- A dark field that ties three instruments together on a compressor's painted front panel.
- Datum: the panel's centreline, 1,471 above the floor; x right, z up.
- Pressure gauge at x −224: panel hole 64, front rim 71 in diameter.
- Controller at x −80.5: panel opening 163 × 94, front rim 175 × 106.
- Isolator handle at x +237: panel hole 22.5 with a key notch 3.2 wide, reaching 12.85 above the centre; front plate 66 square.
- All three are fitted from the front and clamped from behind.
- Free panel: x ±340, from 84 above the datum down to the labels, 88 below it.
- Touched with dusty, oily hands; 5 to 40 °C.
- 400 a year.

Colour and a clean edge are all that is asked, so a self-adhesive PET film of 0.5 mm is enough. It is cut to shape without a tool, and needs no screws.

The openings repeat those in the panel. Each instrument's rim then covers the cut edge and clamps it, so fingers cannot lift the film there. The handle's notch is cut as well, because its key passes through film and panel.

Outside, the film is 552 × 135, centred 6 mm right of and 1 mm above the datum. That leaves an even frame of 10.5 to 15.5 mm round the outermost rims. The free corners have a radius of 9, since a sharp corner of film peels first.

CAD program (build123d, mm):

```python
"""Fascia. The origin is the middle of its back, 6 right of and 1 above the brief's datum; x runs right, y into the panel, z up. The constants give heights from the floor."""

from build123d import *

X = Vector(1, 0, 0)
Y = Vector(0, 1, 0)
Z = Vector(0, 0, 1)
LOCK_HOLE = 22.5
FILM_T, FASCIA_X, FASCIA_Z, FASCIA_W, FASCIA_H = 0.5, 6, 1472, 552, 135
GAUGE_AT, CONTROL_AT, ISOLATOR_AT = (Vector(x, -FILM_T, 1471) for x in (-224, -80.5, 237))
GAUGE_HOLE, CONTROL_CUTOUT = 64, (163, 94)
NOTCH_W, NOTCH_REACH = 3.2, 24.1 - LOCK_HOLE / 2  # 22 hole, IEC 60947-5-1


def seat(at, way=Z, across=None):
    """The place whose z axis points along way, and whose x axis along across."""
    way = Vector(way)
    return Location(Plane(origin=at, z_dir=way, x_dir=across or (Y if abs(way.X) > 0.5 else X - way * way.X)))


def rod(d, at, way, length, mode=Mode.ADD):
    """A cylinder from a point, or from each of a list of points."""
    with Locations(*[seat(p, way) for p in (at if isinstance(at, list) else [at])]):
        Cylinder(d / 2, length, align=(Align.CENTER, Align.CENTER, Align.MIN), mode=mode)


def drill(d, at, way, depth):
    rod(d, at, way, depth, Mode.SUBTRACT)


def block(xs, ys, zs, mode=Mode.ADD):
    """A box between pairs of coordinates; a single number is a width about zero."""
    spans = [sorted(v) if isinstance(v, tuple) else (-v / 2, v / 2) for v in (xs, ys, zs)]
    with Locations(tuple((a + b) / 2 for a, b in spans)):
        Box(*(b - a for a, b in spans), mode=mode)


def pad(w, h, r, z0, z1, at=((0, 0),), mode=Mode.ADD, plane=Plane.XY, taper=0):
    """Rounded rectangles, extruded from z0 to z1."""
    with BuildSketch(plane.offset(z0)) as outline:
        with Locations(*at):
            RectangleRounded(w, h, r)
    extrude(outline.sketch, z1 - z0, taper=taper, mode=mode)


def instrument_holes(origin):
    """Gauge, controller and isolator, through a piece whose origin lies at this point of the front."""
    gauge, control, isolator = (p - Vector(origin) - Y for p in (GAUGE_AT, CONTROL_AT, ISOLATOR_AT))
    drill(GAUGE_HOLE, gauge, Y, 5)
    drill(LOCK_HOLE, isolator, Y, 5)
    block((isolator.X - NOTCH_W / 2, isolator.X + NOTCH_W / 2), 6, (isolator.Z, isolator.Z + NOTCH_REACH), Mode.SUBTRACT)
    pad(*CONTROL_CUTOUT, 2, -3, 3, [(control.X, control.Z)], Mode.SUBTRACT, Plane.XZ)


with BuildPart() as fascia:
    pad(FASCIA_W, FASCIA_H, 9, 0, FILM_T, plane=Plane.XZ)
    instrument_holes((FASCIA_X, 0, FASCIA_Z))

result = fascia.part
```
